- Needed: 200 a year, for a pneumatic milling fixture working in coolant.
- Job: a seat for one end of a steel workpiece carrier that is lifted off and put back every cycle. It also holds the carrier's locating pin.
- Datum: centre of the rib's footprint on an aluminium deck, z 0; y across the fixture.
- Carrier: flat head 48.5 mm wide, centred, resting at z 12. This height is finished together with three other seats after assembly.
- Pin: 8.03 mm shank pressed in at the centre, 11.5 mm long.
- Deck: M5 screws from below at y ±32, reaching z 7.2; 4 mm dowels at y ±42, standing 8 mm high.
- Load: 141 N of clamping and up to 300 N of cutting, down or sideways.
- Room: a rail ends 9.25 mm from the centre on one side, a clamp boss 20 mm on the other; y ±51.25, where the deck ends.

A steel carrier landing on this seat every cycle would dent aluminium, so the rib is 42CrMo4, milled from flat bar to a height of 12.3 mm. The last 0.3 mm is ground off its seat in one pass with the other three, on the bare bases. Nickel plating follows.

It is 17.5 mm wide, which leaves 0.5 mm to the rail. At 102.5 mm long it puts screws and dowels outside the carrier's head. The M5 threads come from below and stay blind: 8.5 mm of thread and a 10.1 mm pilot leave about 2 mm of metal, and 0.6 mm over the drill's point, so the top has no holes for chips except the pin's.

The dowel holes are a slip fit, 4.02 mm, because the rib must come off for plating and return to the same place. All five holes are plugged in the bath: 0.01 mm of nickel on the wall would close a dowel hole to 4.00 mm, and the dowels measure up to 4.012 mm. The upper edges have a 0.8 mm chamfer.

The model, in FreeCAD:

```python
"""Rib."""

import FreeCAD as App
import Part
from FreeCAD import Vector

PITCH = {2.5: 0.45, 3: 0.5, 4: 0.7, 5: 0.8, 8: 1.25, 10: 1.5}  # ISO 261
TAP_DRILL = {2.5: 2.05, 3: 2.5, 4: 3.3, 5: 4.2, 8: 6.8, 10: 8.5}
DOWEL_D = 4
DOWEL_SLIP = DOWEL_D + 0.02
EDGE = 0.8
BREAK = 0.4
HALF_W = 51.25
RIB_H = 12
RIB_W, RIB_R, RIB_SCREW_Y, RIB_DOWEL_Y = 17.5, 4, 32, 42
RIB_THREAD = 8.5
RIB_DOWEL_DEPTH = 8.5
PIN_D = 8
UP, DOWN = Vector(0, 0, 1), Vector(0, 0, -1)
BOTH = (-1, 1)


def pair(x, y, z=0):
    return [Vector(x, j * y, z) for j in BOTH]


def drilled(part, points, into, d, depth, lead=0):
    """Holes that start at the points and run along `into`, with a 45 degree lead-in."""
    for p in points:
        part = part.cut(Part.makeCylinder(d / 2, depth, p, into))
        if lead:
            part = part.cut(Part.makeCone(d / 2 + lead, d / 2, lead, p, into))
    return part


def pilot_depth(size, depth):
    return depth + 2 * PITCH[size]


def tapped(part, points, into, size, depth):
    """Blind threads over a deeper pilot hole."""
    part = drilled(part, points, into, size, depth)
    return drilled(part, points, into, TAP_DRILL[size], pilot_depth(size, depth))


def rim(part, z):
    """The outer edges of the faces that lie at height z."""
    faces = [f for f in part.Faces if abs(f.CenterOfMass.z - z) < 0.01]
    return [edge for face in faces for edge in face.OuterWire.Edges]


rib = Part.makeBox(RIB_W, 2 * HALF_W, RIB_H, Vector(-RIB_W / 2, -HALF_W, 0))
corners = [e for e in rib.Edges if abs(e.CenterOfMass.z - RIB_H / 2) < 0.01]
rib = rib.makeFillet(RIB_R, corners)
rib = rib.makeChamfer(EDGE, rim(rib, RIB_H))
rib = drilled(rib, [Vector(0, 0, RIB_H)], DOWN, PIN_D, RIB_H, BREAK)
rib = tapped(rib, pair(0, RIB_SCREW_Y), UP, 5, RIB_THREAD)
rib = drilled(rib, pair(0, RIB_DOWEL_Y), UP, DOWEL_SLIP, RIB_DOWEL_DEPTH, BREAK)

result = rib.removeSplitter()
Part.show(result)
```
